In the gearbox of an artificial hand, this gear passes on the quick, light movement and lets go when the load rises. It meshes with a 49-tooth pinion of module 0.5, 3 mm wide, at 21 mm centres, and turns freely on a 4.96 mm shaft. Datum is its front face. A clutch disc on the shaft faces it at 0.3 mm and carries two hardened cones of 90 degrees, 4.2 mm across at the base with 1 mm flat noses, at radius 5.3 mm and 155 degrees apart. A spring of 14 to 18 N presses them in; at about 0.15 N m they must climb out, and the gear then runs on past them at up to 430 rpm. A ball bearing, 8 x 12 x 3.5 mm, starts 3.5 mm behind the front face. All runs in grease. We need 20 a year.

Centres of 21 mm at module 0.5 mean 84 teeth in all, so this wheel has 35 and is 18.5 mm across.

The teeth are lightly loaded: 0.15 N m at 8.75 mm radius is 17 N. The hard duty is at the detents, where the cones climb out under load and then run over the face. So the wheel is 16MnCr5, case-hardened to 60 HRC, 0.2 mm deep.

Each cone has a matching 90 degree sink. At 45 degrees a frictionless flank would push the disc back with 0.15 / 0.0053 = 28 N; friction brings this near the spring's 14 to 18 N, which is to be tested. A 1.5 mm pilot hole clears the cone's nose, so only the flanks bear. The uneven spacing lets the cones drop in once a turn.

Behind the teeth a 9 mm shoulder, 0.5 mm long, meets the bearing's inner ring, and the 8 mm hub is pressed into it. The blank is turned, sunk and hobbed soft; bore and hub are ground after hardening.

The part in CadQuery (millimetres):

```python
"""Fast wheel."""

import math
import cadquery as cq


def polar(radius, degrees, about=(0, 0)):
    return about[0] + radius * math.cos(math.radians(degrees)), about[1] + radius * math.sin(math.radians(degrees))


BEARING_FIT = 0.01
EDGE = 0.3
SMALL_EDGE = 0.2
MODULE = 0.5
BACKLASH = 0.06
FAST_TEETH = (49, 35)
WHEEL_BEARING = (8, 12, 3.5)
SHIFT_D = 5
GEAR_GAP = 0.5
FAST_W = 3
CONES = (0, 155)
CONE_R = 5.3
CONE_D = 4.2
CONE_PILOT = 1.5
FAST_WHEEL_STEPS = [(MODULE * (FAST_TEETH[1] + 2), FAST_W), (9, GEAR_GAP), (WHEEL_BEARING[0] + BEARING_FIT / 2, WHEEL_BEARING[2])]
FLIP = cq.Plane(origin=(0, 0, 0), xDir=(1, 0, 0), normal=(0, 0, -1))


def gear_outline(module, teeth, backlash):
    """Involute teeth of 20 degrees, the first on +X."""
    pitch, angle = module * teeth / 2, math.radians(20)
    base, root, tip = pitch * math.cos(angle), pitch - 1.25 * module, pitch + module
    involute = lambda a: math.tan(a) - a
    half = lambda r: math.degrees((math.pi * module / 2 - backlash) / (2 * pitch) + involute(angle) - involute(math.acos(min(base / r, 1))))
    radii = (root, pitch - 0.1 * module, tip)
    outline = cq.Workplane("XY").moveTo(*polar(root, -half(root)))
    for middle in (360 * k / teeth for k in range(teeth)):
        up, down = ([polar(r, middle + side * half(r)) for r in radii] for side in (-1, 1))
        outline = (
            outline.threePointArc(up[1], up[2])
            .threePointArc(polar(tip, middle), down[2])
            .threePointArc(down[1], down[0])
            .threePointArc(polar(root, middle + 180 / teeth), polar(root, middle + 360 / teeth - half(root)))
        )
    return outline.close()


def make_loose_wheel(steps, teeth):
    """A wheel that turns on the shift shaft: z = 0 faces the clutch disc, and its hub runs in a ball bearing."""
    wheel = gear_outline(MODULE, teeth, BACKLASH).extrude(steps[0][1])
    for diameter, length in steps[1:]:
        wheel = wheel.faces(">Z").workplane().circle(diameter / 2).extrude(length)
    return (
        wheel.faces(">Z").edges().chamfer(SMALL_EDGE)
        .copyWorkplane(cq.Workplane(FLIP))
        .pushPoints([(0, 0)])
        .cskHole(SHIFT_D, SHIFT_D + 2 * EDGE, 90)
    )


result = (
    make_loose_wheel(FAST_WHEEL_STEPS, FAST_TEETH[1])
    .copyWorkplane(cq.Workplane(FLIP))
    .pushPoints([polar(CONE_R, a) for a in CONES])
    .cskHole(CONE_PILOT, CONE_D, 90, FAST_W)
)
```
